- Surrounds a survey boat's propeller, carries its motor and guards fingers. Datum: shaft axis; z forward, y up.
- Propeller: 75.5 mm across, blades from z -19 to -4 mm; its 43 mm hub ends bluntly at z -29.
- Motor: four strut feet at 45 degrees to vertical, reaching radius 45.3 mm, 8 mm wide, z 6 to 16. Each takes a radial 2.9 mm screw at z 11.
- Mounting above: flat plate at y 50.6; four M4 screws at x ±5, z -19 and 5.
- No 12 mm finger may reach the blades from astern.
- Thrust 70 N either way. A stump may push the lowest point aft with 243 N.
- Fresh water, stones, sun; 200 a year.

A foil-shaped ring with a tail cone, vanes and mounting pad would be slow to machine. Two hundred a year carry a mould, and glass-filled nylon is stiff enough to hold a small tip gap.

The throat is 77.5 mm, so the blades clear it by 1 mm. The bore opens forward by 0.6 degrees to release the core. The wall is 3 mm at the tail and about 4.4 mm in the middle. A side slide forms the pad.

Six vanes, 2.6 mm thick, carry a cone that continues the blunt hub, and a 61 mm guard ring. The slots beside the ring are 7 to 8 mm at their narrowest. One vane points straight down and props the ring where it grounds.

The stump's blow acts 99 mm below the pad: 243 × 99 / 24 = 1.0 kN, shared by two screws. Four bosses joined by ribs therefore take metal inserts. The strut screws' holes are drilled after moulding.

The model, in build123d:

```python
"""Duct. A flared ring of thin foil section with its mounting pad and four seats for the struts; six vanes carry the tail cone and the aft guard ring."""

import math
from build123d import *

M4_INSERT = 5
PIVOT_X = -10
PIVOT_Z = 144
FOOT_Z = -43
PAD_SCREWS = [(x, y) for x in (-55, -31) for y in (-5, 5)]
SHIELD_T = 1.9
THRUSTER_X, DUCT_R, DUCT_BORE, DUCT_LIP, DUCT_TAIL = -46, 48.5, 77.5, 18, -39
LIP_R, THROAT_Z, CONE_Z, CONE_L, VANES, VANE_T, PAD_BOSS_D, PAD_RIB, PAD_H, DRAFT = 2, -22, -30.5, 33, 6, 2.6, 10, 2.4, 12, 0.6
GUARD_D = 61
GUARD_T = 2
POD_D = 43
STRUT_Z, STRUT_SEAT, STRUT_FOOT, STRUT_FOOT_W, STRUT_HEAD, STRUT_HOLE = 11, 6, 45.3, 8, 49, 3.2


def outline(points, plane=Plane.XZ):
    """A closed sketch through points (u, v); a third number rounds that corner."""
    with BuildSketch(plane) as sketch:
        corners = [p[:2] for p in points]
        Polygon(*corners, align=None)
        for u, v, radius in (p for p in points if len(p) > 2):
            fillet(sketch.vertices().sort_by_distance((u, v, 0))[0], radius)
    return sketch.sketch


PAD_Y = PIVOT_Z + FOOT_Z - SHIELD_T - DUCT_R
PAD_SEATS = [Location((y, PAD_Y, PIVOT_X + x - THRUSTER_X), (-90, 0, 0)) for x, y in PAD_SCREWS]


def radial(angle, radius, z):
    """A seat that looks outward from the shaft."""
    return Rot(0, 0, angle) * Location((radius, 0, z), (0, 90, 0))


STRUT_SEATS = [radial(angle, STRUT_HEAD, STRUT_Z) for angle in range(45, 360, 90)]
drilled = True

bore, pod, parting, slope = DUCT_BORE / 2, POD_D / 2, DUCT_LIP - LIP_R, math.tan(math.radians(DRAFT))
reach = outline([(bore + 1.5, THROAT_Z), (bore, THROAT_Z), (pod, CONE_Z), (pod - 1.5, CONE_Z), (pod - 3, DUCT_TAIL), (bore + 1.5, DUCT_TAIL)])
with BuildPart() as vane:
    with BuildSketch(Plane.XY.offset(THROAT_Z)):
        Rectangle(DUCT_R, VANE_T, align=(Align.MIN, Align.CENTER))
    extrude(amount=-CONE_L, taper=DRAFT)
    extrude(reach, VANE_T, both=True, mode=Mode.INTERSECT)
guard = outline([(GUARD_D / 2 + side * (GUARD_T / 2 + (z - DUCT_TAIL) * slope), z) for side, z in ((-1, THROAT_Z), (1, THROAT_Z), (1, DUCT_TAIL), (-1, DUCT_TAIL))]) & reach
with BuildPart() as duct:
    with BuildSketch(Plane.XZ):
        with BuildLine():
            Polyline((bore - THROAT_Z * slope, 0), (bore, THROAT_Z), (bore + 0.7, DUCT_TAIL), (bore + 3.7, DUCT_TAIL), (bore + 4.6, -4))
            Spline((bore + 4.6, -4), (DUCT_R, parting - 0.6), tangents=((1, 39), (1, 1.2)))
            Line((DUCT_R, parting - 0.6), (DUCT_R, parting))
            RadiusArc((DUCT_R, parting), (DUCT_R - LIP_R, DUCT_LIP), -LIP_R)
            Spline((DUCT_R - LIP_R, DUCT_LIP), (bore + 2.4, STRUT_Z), (bore - THROAT_Z * slope, 0), tangents=((-1, -0.1), (-0.02, -1)))
        make_face()
        with BuildLine():
            Polyline((0, CONE_Z - CONE_L + 3), (7, CONE_Z - 25), (pod - 8.5, CONE_Z - 18), (pod - 4.5, CONE_Z - 9.5), (pod - 2.7, CONE_Z), (pod, CONE_Z))
            Spline((pod, CONE_Z), (pod - 6, CONE_Z - 19), (0, CONE_Z - CONE_L), tangents=((-0.04, -1), (-1, -0.4)))
            Line((0, CONE_Z - CONE_L), (0, CONE_Z - CONE_L + 3))
        make_face()
    revolve()
    revolve(guard)
    with PolarLocations(0, VANES, 30):  # one vane props the bottom of the ring, which grounds first
        add(vane.part)
    with BuildPart():
        for pairs, width in ((((0, 1), (2, 3)), PAD_BOSS_D), (((0, 2), (1, 3)), PAD_RIB)):
            with BuildSketch(Plane.XZ.offset(-PAD_Y)):
                for pair in pairs:
                    SlotArc(Edge.make_line(*[(PAD_SEATS[k].position.X, PAD_SEATS[k].position.Z) for k in pair]), width)
            extrude(amount=PAD_H, taper=-DRAFT)
        for angle in range(45, 360, 90):
            with BuildSketch(Plane.XY.offset(parting).rotated((0, 0, angle))):
                Rectangle(STRUT_HEAD + 0.05, STRUT_FOOT_W + 6, align=(Align.MIN, Align.CENTER))
            extrude(amount=STRUT_SEAT - 3 - parting, taper=DRAFT)
        revolve(outline([(0, DUCT_TAIL), (bore + 2, DUCT_TAIL), (bore + 2, 0), (bore + 4.5, STRUT_Z), (DUCT_R - LIP_R, parting), (0, parting)]), mode=Mode.SUBTRACT)
    for angle in range(45, 360, 90):
        with BuildSketch(Plane.XY.offset(STRUT_SEAT).rotated((0, 0, angle))):
            Rectangle(STRUT_FOOT + 0.1, STRUT_FOOT_W + 0.3, align=(Align.MIN, Align.CENTER))
        extrude(amount=DUCT_LIP, taper=-DRAFT, mode=Mode.SUBTRACT)
    with Locations(*PAD_SEATS):
        Hole(M4_INSERT / 2, 9)
    if drilled:
        with Locations(*STRUT_SEATS):
            Hole(STRUT_HOLE / 2, 5)

result = duct.part
```
